- Closes the back, top and brow of a small robot's box-shaped head.
- Datum: midline and the robot's waist axis; y to the rear, z up.
- The head's two sides stand with inner faces at x = ±18.5. Their upper edges run from (y 25, z 104.5) to (6, 100.5) to (0, 94.5); the cap should follow them. The rear edges are at y = 25.
- Each side has one M2 clearance hole at y = 15, z = 95.5, screwed from outside.
- The head's floor ends at y = 22, with its top at z = 62.2; the deck under it is at z = 60.7.
- A front window, y 0 to 2, ends at z = 93.
- No working load, but the robot falls on its head now and then.
- It must come off without touching the rest of the head. 100 a year.

The cap has to follow three surfaces and hang on two screws. One strip of 1.5 mm 5052-H32 folds into nape, crown and brow, so no joint shows and a fall cannot push one panel away from another.

The crown slopes 12° forward and the brow 45°, in line with the sides' edges. The nape goes down to z = 61.7, which leaves 1 mm to the deck. The brow's 8 mm end above the window.

Two tabs fold down from the crown's edges and lie inside the head's walls with 0.2 mm of room each. They carry the M2 threads, so the screws need no nuts and the cap lifts straight off. Nape and brow are 0.1 mm narrower on each side than the tabs. The tabs stop short of both cross bends, so that the folds do not run into each other.

The part in build123d (millimetres):

```python
"""Head cap. Nape, crown and brow in one strip, held between the head's sides by two tabs."""

import math
from build123d import *

COVER = 1.5
SKIN = 1.2
FIT = 0.2  # room on each side of whatever slides into a folded channel
M2_TAP = 2
TORSO_TOP = 59.5
DECK_TOP = TORSO_TOP + SKIN
HEAD_W, HEAD_Y, HEAD_TOP, HEAD_SLOPE, BROW_Y, BROW_SLOPE, BROW_L = 40, (0, 25), 104.5, 12, 6, 45, 8
CAP_SCREW = (15, 95.5)
X = Vector(1, 0, 0)
Z = Vector(0, 0, 1)


def sin(degrees):
    return math.sin(math.radians(degrees))


def cos(degrees):
    return math.cos(math.radians(degrees))


def tan(degrees):
    return math.tan(math.radians(degrees))


def side(x):
    return Plane.YZ.offset(x)


def front(y):
    return Plane.XZ.offset(-y)


def wall(t):
    extrude(amount=t / 2, both=True)


def outline(*corners):
    """A polygon through (x, y) or (x, y, corner radius)."""
    Polygon(*[c[:2] for c in corners], align=None)
    for x, y, *radius in corners:
        if radius:
            fillet(vertices().sort_by_distance((x, y))[0], radius[0])


def panel(x0, x1, y0, y1):
    outline((x0, y0), (x1, y0), (x1, y1), (x0, y1))


def holes(d, spots, about=(0, 0)):
    with Locations(about), Locations(*spots):
        Circle(d / 2, mode=Mode.SUBTRACT)


def bend(t, start, end, leg_a, leg_b):
    """The bend between two walls whose outer faces would meet from start to end; the legs point along the walls."""
    start, run, half = Vector(start), Vector(end) - Vector(start), leg_a.get_angle(leg_b) / 2
    centre = start + (leg_a + leg_b).normalized() * (2 * t / sin(half))
    out_a, out_b = (start + leg * (2 * t / tan(half)) - centre for leg in (leg_a, leg_b))
    edge = [centre + out_a, centre + out_a / 2]
    section = Face(Wire.make_polygon([*edge, edge[1] + run, edge[0] + run]))
    revolve(section, Axis(centre, out_a.cross(out_b)), 180 - 2 * half)


def head_profile():
    """Outer corners of the head's cap, from the nape to the brow, and the ways along crown and brow."""
    crown, brow = Vector(0, -cos(HEAD_SLOPE), -sin(HEAD_SLOPE)), Vector(0, -cos(BROW_SLOPE), -sin(BROW_SLOPE))
    nape = Vector(0, HEAD_Y[1], HEAD_TOP)
    ridge = nape + crown * ((HEAD_Y[1] - BROW_Y) / cos(HEAD_SLOPE))
    return nape, ridge, ridge + brow * BROW_L, crown, brow


x, r = HEAD_W / 2 - COVER - FIT, 2 * COVER
nape, ridge, tip, crown, brow = head_profile()
wide, flat, length = x - 0.1, x - r, (ridge - nape).length
back_set, brow_set = r * tan((90 + HEAD_SLOPE) / 2), r * tan((BROW_SLOPE - HEAD_SLOPE) / 2)
tab = (back_set + COVER, length - brow_set - COVER)
normal, brow_normal = X.cross(-crown), X.cross(-brow)
with BuildPart() as cap:
    with BuildSketch(Plane(nape - normal * (COVER / 2), x_dir=X, z_dir=normal)):
        panel(-flat, flat, brow_set - length, -back_set)
    wall(COVER)
    bend(COVER, nape - X * flat, nape + X * flat, crown, -Z)
    with BuildSketch(front(nape.Y - COVER / 2)):
        outline((-wide, DECK_TOP + 1, 1), (wide, DECK_TOP + 1, 1), (wide, nape.Z - back_set, 1), (-wide, nape.Z - back_set, 1))
    wall(COVER)
    bend(COVER, ridge - X * flat, ridge + X * flat, -crown, brow)
    with BuildSketch(Plane(ridge - brow_normal * (COVER / 2), x_dir=X, z_dir=brow_normal)):
        outline((-wide, -BROW_L, 1), (wide, -BROW_L, 1), (wide, -brow_set, 1), (-wide, -brow_set, 1))
    wall(COVER)
    for s in (1, -1):
        ends = [nape + crown * u for u in tab]
        bend(COVER, ends[0] + s * x * X, ends[1] + s * x * X, -s * X, -normal)
        with BuildSketch(side(s * (x - COVER / 2))):
            roots, tips = [p - normal * r for p in ends], [p - normal * 11 for p in ends]
            outline(*[(p.Y, p.Z) for p in roots], (tips[1].Y, tips[1].Z, 2), (tips[0].Y - 2, tips[0].Z - 2 * tan(HEAD_SLOPE), 2))
            holes(M2_TAP, [CAP_SCREW])
        wall(COVER)

result = cap.part
```
